Under the sheet-metal deck of a lifting robot lies a frame that ties it to the lift; 500 a year. From the deck's centre, y forward, it takes from below: two guide rails at x = ±85 with M3 screws every 40 mm from y = 65 to 225, a crossbar at y = -197 with M5 threads at x = ±30 and ±75, a sensor at y = -50 looking up through a 50 mm nose, with M4 at x = ±35, and a 24 x 16 mm connector at (122, -135) held by M3 at (97, -142) and (97, -128). From above come M5 screws at (±90, ±150), (±125, ±90) and (±125, ±238), and M8 eye bolts at (±60, ±232) that hoist the 57 kg robot. When the deck is down, two padded rest bolts bear on the frame's underside at (±26, -214). The payload is 60 kg. Its weight is lifted every time, and its thickness adds to the robot's height.

Nearly everything here is a screw position in one plane, so a flat plate is the natural form: 6061, laser-cut to 286 x 496 mm, then drilled and tapped on the mill.

It is 8 mm thick, which gives even the M8 hoisting threads one full diameter of engagement. The crossbar's screws are countersunk from above, so the deck lies flat on them.

Where nothing is fastened, the plate is cut away. Two windows in the middle and three bays on each side leave a 36 mm strip over each guide rail, bands across the ends for the crossbar, rest bolts and eye bolts, and short arms out to the screws at x = ±125. One side bay also lets the connector's body stand up through the plate. A 52 mm opening takes the sensor's nose.

The inside corners of windows and bays have 15 mm radii. The plate is too large to tumble, so the mill breaks its edges by 0.3 mm.

The model, in CadQuery:

```python
"""Upper frame."""

import cadquery as cq

SIDES = (1, -1)  # right, left
EYE_Y, EYE_D = -50, 56
FOOT_SCREWS = [(125, y) for y in (-238, -90, 90, 238)]
DECK_SCREWS = [(s * 90, e * 150) for s in SIDES for e in SIDES]
HOIST_THREADS = [(s * 60, e * 232) for s in SIDES for e in SIDES]  # for M8 eye bolts (DIN 580)
UPPER_W, UPPER_L, UPPER_T = 286, 496, 8
ANCHOR_Y = -197
GUIDE_X = 85
GUIDE_Y = 145
GUIDE_PITCH = 40
EYE_HOLES = 70
DECK_PORT_X, DECK_PORT_Y, DECK_PORT_EAR, DECK_PORT_HOLES = 122, -135, 25, 14
GUIDE_HOLES = [(k - 2) * GUIDE_PITCH for k in range(5)]
CLEAR = {3: 3.4, 4: 4.5, 5: 5.5, 6: 6.6, 8: 9, 10: 10.5}
EDGE_BREAK = 0.3  # on the open cut edges of pieces too large for the tumbler

DECK_HOLES = [*DECK_SCREWS, *((s * x, y) for s in SIDES for x, y in FOOT_SCREWS)]
GUIDE_SCREWS = [(s * GUIDE_X, GUIDE_Y + y) for s in SIDES for y in GUIDE_HOLES]
TOP_ANCHOR_SCREW_X = (-75, -30, 30, 75)
EYE_SCREWS = [(s * EYE_HOLES / 2, EYE_Y) for s in SIDES]
DECK_PORT_SCREWS = [(DECK_PORT_X - DECK_PORT_EAR, DECK_PORT_Y + s * DECK_PORT_HOLES / 2) for s in SIDES]


def windows(xs, width, y0, y1):
    """Round-cornered blocks from y0 to y1, centred on each x."""
    return (
        cq.Workplane("XY")
        .pushPoints([(x, (y0 + y1) / 2) for x in xs])
        .rect(width, y1 - y0)
        .extrude(UPPER_T)
        .edges("|Z")
        .fillet(15)
    )


part = cq.Workplane("XY").box(UPPER_W, UPPER_L, UPPER_T, centered=(True, True, False)).edges("|Z").fillet(8)
for y0, y1 in ((-178, -90), (-10, 216)):
    part = part.cut(windows([0], 2 * (GUIDE_X - 15), y0, y1))
for y0, y1 in ((-218, -110), (-70, 70), (110, 218)):
    part = part.cut(windows([s * UPPER_W / 2 for s in SIDES], 74, y0, y1))
part = part.cut(cq.Workplane("XY").center(0, EYE_Y).circle(EYE_D / 2 - 2).extrude(UPPER_T))
part = part.faces("|Z").edges().chamfer(EDGE_BREAK)

for size, spots in ((8, HOIST_THREADS), (5, DECK_HOLES), (4, EYE_SCREWS), (3, GUIDE_SCREWS + DECK_PORT_SCREWS)):
    part = part.faces(">Z").workplane(origin=(0, 0, UPPER_T)).pushPoints(spots).hole(size)

result = (
    part.faces(">Z")
    .workplane(origin=(0, 0, UPPER_T))
    .pushPoints([(x, ANCHOR_Y) for x in TOP_ANCHOR_SCREW_X])
    .cskHole(CLEAR[5], 11.2, 90)  # ISO 10642
)
```
